- Job: guide two sliding arms inside a cross tube, and stop them twisting. One liner lies before the arms, one behind.
- Tube: inside 16 deep × 26 high × 227 mm long, square corners, closed at both ends after assembly.
- Arms: 14 deep × 25 high, corner radius 5, one from each end. Each starts 10 mm from the tube's middle and can be drawn out 30 mm, so 73.5 mm stays engaged.
- Torque on an arm: up to 54 N m about the tube's length.
- An M5 clamp screw crosses the front wall at mid-height, and travels from 40 to 70 mm each side of the middle.
- A cable guide, 13.4 deep × 19 long × 25.6 high, stands at the middle and must not wander along the tube.
- Moved by hand, dry, some sweat.
- 240 a year.

The arm has round corners and the tube square ones. A flat strip would bear on the arm's 15 mm flats alone, so the liner also fills the corners: a 0.9 mm floor, with edges 3.6 mm high that follow the arm's 5 mm radius.

The pressure peaks where the arm's flats end, 15 mm apart: 54,000 / 15 = 3,600 N. Over strips of 73.5 × 5 mm that is about 10 MPa, which acetal bears, and it slides on metal without grease.

The strip is 227 × 25.8 mm, so the closed tube ends hold it and it needs no fastener. Two slots, 6 mm wide and 37 mm long, let the clamp screw travel. Notches 19.3 mm long in both edges hold the cable guide in place. The liner is symmetrical, so one part serves front and rear. All features open to one face or run through, and it is milled from sheet in one set-up.

The model, in OpenSCAD:

```openscad
// Liner. One lies before the arms and one behind them. They fill the tube's corners, so that the arms slide on plastic and can't twist.

$fn = 96;

WIDTH_TRAVEL = 30;
TUBE_H = 30;
TUBE_WALL = 2;
TUBE_HALF = 113.5;
LINER_FLOOR = 0.9;
LINER_H = 3.6;
LINER_PLAY = 0.1;
GUIDE = [13.4, 19];
GUIDE_PLAY = 0.15;
CLAMP_Y = 40;
KEY_WAY = 6;
ARM_H = 25;
ARM_T = 14;
ARM_CORNER = 5;
eps = 0.01;

module rounded_rectangle(width, height, radius) {
    offset(r = radius)
        square([width - 2 * radius, height - 2 * radius], center = true);
}

// One a side, in x (along the tube) and y (its height), over the way of the clamp screw.
module clamp_slots(width, beyond) {
    for (s = [-1, 1])
        hull()
            for (x = [CLAMP_Y - beyond + width / 2, CLAMP_Y + WIDTH_TRAVEL + beyond - width / 2])
                translate([s * x, 0])
                    circle(d = width);
}

module liner_outline() {
    half = TUBE_H / 2 - TUBE_WALL - LINER_PLAY;
    difference() {
        square([2 * TUBE_HALF, 2 * half], center = true);
        for (y = [-half, half]) // these key the cable guide
            translate([0, y])
                rounded_rectangle(GUIDE[1] + 2 * GUIDE_PLAY, 2 * ARM_CORNER, 2.2);
        clamp_slots(KEY_WAY, KEY_WAY / 2 + 0.5);
    }
}

module liner() {
    difference() {
        linear_extrude(LINER_H)
            liner_outline();
        translate([0, 0, LINER_FLOOR + ARM_T / 2])
            rotate([90, 0, 90])
                linear_extrude(2 * (TUBE_HALF + eps), center = true)
                    rounded_rectangle(ARM_H + 2 * LINER_PLAY, ARM_T, ARM_CORNER);
    }
}

liner();
```
